Design the arm that carries one motor of a quadcopter, 800 a year, with distances taken from the craft's centre. Split clamps bored 36 mm and 6 mm wide grip it at 101.5 and 147.5 mm, each with a 2 mm pin standing 2 mm out of its seat above and below; two more at 388.5 and 511.5 mm carry the motor at 450 mm and must be free to slide and turn for alignment, on a mount whose end at 517 mm marks the arm's end. The motor lifts with 49 N and twists the arm with 5 N m, its 25 mm bundle of leads runs inside, and low mass and little sag are wanted.

Sag and mass point to carbon. A rolled tube of 70 GPa, 36 mm outside and 34 mm inside, also bends between its root clamps, 46 mm apart; it sags 49 x 302.5² x (302.5 + 46) / (3 x 70,000 x 16,850) = 0.44 mm at the motor and weighs about 72 g. The bore leaves 32 mm between the pin ends, enough for the leads.

The tube is sawn to 422 mm, from 95 to 517 mm. It starts just inside the inner clamp and ends flush with the mount, so a fitter sets the motor's distance by feel.

Holes of 2.3 mm go through both walls at the two root clamps only. The outer half stays undrilled so that the mount can be moved. Both ends are chamfered 0.3 mm outside and inside, because a raw carbon edge would cut the leads.

The part in CadQuery (millimetres):

```python
"""Arm tube. The motor's leads run through it, so the bore's edges are broken too.

It stands along Z, with z = 0 at its inner end, 95 mm from the craft's centre; the craft's vertical lies along X.
"""

import cadquery as cq

REACH = 450                          # centre to rotor axis
ROOT_CLAMPS = (101.5, 147.5)         # from the centre, along an arm
PIN_CLEAR = 2.3
ARM_D = 36
ARM_START = 95                       # from the centre
ARM_BORE = 34
TUBE_CHAMFER = 0.3
MOTOR_PLATE_L = 134
ARM_L = REACH + MOTOR_PLATE_L / 2 - ARM_START    # flush with the motor plate's end, which sets the diagonal
ARM_HOLES = [(r - ARM_START, 90) for r in ROOT_CLAMPS]       # cross holes: height, angle from Y
outside = ARM_D
bore = ARM_BORE
length = ARM_L
edge = TUBE_CHAMFER
holes = ARM_HOLES
hole_d = PIN_CLEAR
bore_edge = TUBE_CHAMFER

piece = cq.Workplane("XY").circle(outside / 2).circle(bore / 2).extrude(length)
piece = piece.edges("%CIRCLE").edges(cq.selectors.RadiusNthSelector(-1)).chamfer(edge)
piece = piece.edges("%CIRCLE").edges(cq.selectors.RadiusNthSelector(0)).chamfer(bore_edge)

for z, angle in holes:
    pin = (
        cq.Workplane("XZ", origin=(0, 0, z))
        .circle(hole_d / 2)
        .extrude(outside, both=True)
        .rotate((0, 0, 0), (0, 0, 1), angle)
    )
    piece = piece.cut(pin)

result = piece
```
